A small gear motor works a centrifuge's lid lock through an eccentric. After a power cut, a user turns the same shaft from the front with a 6 mm hexagon key. Distances are from the rear face of the front wall.

- The wall is 4 mm thick and carries the shaft in a 16.4 mm hole.
- The eccentric is brass, 8 mm thick, with a 14 mm bore. It must sit 11 to 19 mm behind the wall and never slip.
- The motor's shaft is 6 mm thick, 5.5 over a flat. It ends 24 mm behind the wall, and its flat is 12 mm long. The motor's boss ends 39 mm behind.
- The motor gives 0.9 N m. It must be possible to part it from the shaft.
- In front, a sloping cover has a 9 mm keyhole on the axis. Its inner face comes within 103 mm of the datum just above the shaft. The user cannot see the shaft's end.
- Wet cleaning may reach the keyhole.
- 1,500 a year.

One shaft has to reach from the motor to the keyhole, so that the key works even without power. It is 138 mm long and ends 1 mm from the motor's boss and 3 mm short of the cover. Stainless 303 stands drips from the keyhole and machines well.

The middle is 16 mm thick and turns in the wall with 0.4 mm of play. The rear 27 mm is reduced to 14.04 mm, and knurled where the eccentric sits. The eccentric is pressed on against the shoulder, which sets its place, and the knurl bites into the brass. At this radius 0.9 N m is 128 N.

A blind bore of 6.1 mm takes the motor's shaft for 14 mm. An M4 set screw presses on the flat, 8 mm from the end. The wall there is 4 mm thick, enough for more than five threads.

The front has a broached hexagon, 6.1 mm over flats. Its mouth is a funnel 14 mm wide, wider than the keyhole, so a key pushed in blind finds its way.

The model, in OpenSCAD:

```openscad
// Cam shaft. z = 0 is its rear end, 38 mm behind the wall's rear face; z points to the front.

$fn = 96;

CAM_SHAFT_L = 138;
CAM_SHAFT_D = 16;
CAM_SEAT = 14;
CAM_SEAT_L = 27;
GRUB_AT = 8;
eps = 0.01;

CAM_SHAFT_SEAT = [
    [CAM_SEAT / 2 - 0.5, 0],
    [CAM_SEAT / 2 + 0.02, 1],
    [CAM_SEAT / 2 + 0.02, CAM_SEAT_L],
    [CAM_SHAFT_D / 2, CAM_SEAT_L]
];
// diameter, depth
CAM_SHAFT_BORE = [6.1, 16];
KEY_SOCKET = [6.1, 12];
KEY_FUNNEL = 14;

// The solid of a section [r, z] about z.
module revolved(corners) {
    rotate_extrude() polygon(corners);
}

// A blind hole up from z = 0, with the drill's point.
module drilled(d, depth) {
    revolved([[0, -eps], [d / 2, -eps], [d / 2, depth], [0, depth + 0.3 * d]]);
}

module shaft() {
    difference() {
        revolved(concat(
            [[0, 0]],
            CAM_SHAFT_SEAT,
            [[CAM_SHAFT_D / 2, CAM_SHAFT_L], [0, CAM_SHAFT_L]]
        ));

        drilled(CAM_SHAFT_BORE[0], CAM_SHAFT_BORE[1]);

        // half a facet of turn keeps the drill's edges off the hexagon's flats
        translate([0, 0, CAM_SHAFT_L])
            rotate([180, 0, 180 / $fn])
                drilled(KEY_SOCKET[0], KEY_SOCKET[1] + 3);

        translate([0, 0, CAM_SHAFT_L - KEY_FUNNEL / 2])
            cylinder(h = KEY_FUNNEL / 2 + eps, r1 = 0, r2 = KEY_FUNNEL / 2 + eps);

        // ISO 2936 key, 6 mm: the emergency release
        translate([0, 0, CAM_SHAFT_L - KEY_SOCKET[1]])
            cylinder(h = KEY_SOCKET[1] + eps, r = KEY_SOCKET[0] / 2 / cos(30), $fn = 6);

        translate([0, 0, GRUB_AT])
            rotate([-90, 0, 0])
                cylinder(h = CAM_SHAFT_D, r = 2);
    }
}

shaft();
```
